Two end wheels of a robot's belt pulley need joining into one rigid body. Their facing shoulders are 80 mm apart. From each shoulder a spigot of 107.9 mm diameter reaches 10 mm inward, with six radial M4 threads 6 mm from the shoulder, 60° apart.

The belt passes over the joining piece, and its teeth come down to a diameter of 115.5 mm. Inside stands a fixed axle whose plugs and sockets reach a diameter of 106 mm. They have to be reachable when the joining piece is slid off.

It passes up to 63 N m from one wheel to the other, in dust and splashes. We build 40 a year.

The room is a ring between 106 and 115.5 mm, so the part is a thin sleeve. I turn it from 6061, 115.2 mm outside and 108 mm inside. That clears the belt's teeth by 0.14 mm a side and the sockets by 1 mm.

The bore slips over both spigots with 0.1 mm of play, so the sleeve comes off without a puller. Twelve countersunk M4 screws hold it, six at each end, with their heads 0.2 mm below the surface and away from the belt. At 63 N m each screw of a ring carries 63 / 0.054 / 6 = 194 N.

The 3.6 mm wall gives the countersinks their depth. Between the screw rings the outside drops to 112 mm over a length of 36 mm, which takes off about 55 g. Both bore edges are chamfered 0.3 mm to start on the spigots.

CAD program (OpenSCAD, mm):

```openscad
/* Drum. */

$fn = 96;
eps = 0.01;

WHEEL_W = 26;
INNER_AT = 48;
OUTER_AT = 154;
DRUM_D = 115.2;
DRUM_BORE = 108;
DRUM_AT = INNER_AT + WHEEL_W;
CLEARANCE = 4.5;  // M4

DRUM_SCREW_AT = [DRUM_AT + 6, OUTER_AT - 6];
DRUM_SCREW_SUNK = 0.2;
DRUM_WAIST = [104, 140];
DRUM_WAIST_D = 112;
DRUM_CHAMFER = 0.3;


module drill(d, depth) {
    translate([0, 0, -depth])
        cylinder(d = d, h = depth + eps);
}


// For ISO 10642 heads.
module countersink(size, depth, sunk = 0) {
    r1 = size / 2;
    r2 = 1.12 * size + sunk;
    h = 0.62 * size + sunk;

    drill(CLEARANCE, depth);
    translate([0, 0, -h])
        cylinder(r1 = r1, r2 = r2 + eps * (r2 - r1) / h, h = h + eps);
}


module half_section() {
    r = DRUM_D / 2;
    waist = DRUM_WAIST_D / 2;
    bore = DRUM_BORE / 2;
    c = DRUM_CHAMFER;

    // Z from the inboard face
    translate([0, -DRUM_AT])
        polygon([
            [r, DRUM_AT],
            [r, DRUM_WAIST[0]],
            [waist, DRUM_WAIST[0]],
            [waist, DRUM_WAIST[1]],
            [r, DRUM_WAIST[1]],
            [r, OUTER_AT],
            [bore + c, OUTER_AT],
            [bore, OUTER_AT - c],
            [bore, DRUM_AT + c],
            [bore + c, DRUM_AT]
        ]);
}


// Six radial places on the drum's outside.
module drum_screws(z) {
    for (k = [0:5])
        rotate([0, 0, 30 + 60 * k])
            translate([DRUM_D / 2, 0, z])
                rotate([0, 90, 0])
                    children();
}


module drum() {
    difference() {
        rotate_extrude($fn = 360)
            half_section();
        for (z = DRUM_SCREW_AT)
            drum_screws(z - DRUM_AT)
                countersink(4, 5, DRUM_SCREW_SUNK);
    }
}


drum();
```
